- Connects a crank to the rocking arm that carries the specimen in a microtome.
- Datum: the crank's axis. The crank pin is a hardened 6 mm dowel, 21 mm off that axis, making full turns at up to 40 a minute.
- The arm's pin is a 6 mm steel shoulder, straight above the crank's axis. It must stand 84 mm above it when the crank pin is level with the axis.
- Along the crank pin there is 6.8 mm between a collar and the next rod end. The shoulder on the arm's pin is 8 mm long.
- Load: 29 N when cutting, 730 N if the motor stalls.
- Works at -35 to 30 °C, where grease stiffens; oiling is rare.
- 150 a year.

The two pin positions set the centre distance: √(21² + 84²) = 86.6 mm.

Both pins are steel and oil is scarce, so the link itself is the bearing. Free-cutting brass runs on hardened steel without separate bushes. The holes are 6.03 mm, about 0.03 mm over the pins.

It is milled from flat brass, 6.35 mm thick, which leaves 0.45 mm of side play in the 6.8 mm gap. The bar is 16 mm wide with fully rounded ends, so 5 mm of metal surrounds each hole.

In a stall the weakest section, across a hole, carries 730/((16 - 6.03) x 6.35) = 11.5 MPa. Pressure on the pin is 730/(6 x 6.35) = 19 MPa; when cutting it is below 1 MPa. Strength is therefore ample, and wear is what the thickness serves.

The model, in FreeCAD:

```python
"""Link.

The origin is the centre of the crank pin's hole, on one face of the link, so it
lies 21 mm off the crank's axis; x runs to the arm's pin. CRANK and the heights
below are measured from the microtome's hinges and the underside of its base.
"""

import math
import FreeCAD as App
import Part
from FreeCAD import Vector

FEED_HINGE = 84
SHORT_LEG = 36
ARM_HINGE = FEED_HINGE + SHORT_LEG
CRANK, THROW, LINK_PIN_Z = (210, 50), 21, ARM_HINGE + 14  # 42 of stroke at the arm's pin, 62 at the specimen
LINK_L = math.hypot(THROW, LINK_PIN_Z - CRANK[1])
LINK_T = 6.35


def oblong(x0, x1, y0, y1):
    """A face with full round ends at x0 and x1."""
    r = (y1 - y0) / 2
    y = (y0 + y1) / 2
    a, b = Vector(x0 + r, y0, 0), Vector(x1 - r, y0, 0)
    c, d = Vector(x1 - r, y1, 0), Vector(x0 + r, y1, 0)
    edges = [
        Part.LineSegment(a, b).toShape(),
        Part.Arc(b, Vector(x1, y, 0), c).toShape(),
        Part.LineSegment(c, d).toShape(),
        Part.Arc(d, Vector(x0, y, 0), a).toShape(),
    ]
    return Part.Face(Part.Wire(edges))


link = oblong(-8, LINK_L + 8, -8, 8).extrude(Vector(0, 0, LINK_T))
for x in (0, LINK_L):
    link = link.cut(Part.makeCylinder(6.03 / 2, LINK_T, Vector(x, 0, 0)))

result = link
Part.show(result)
```
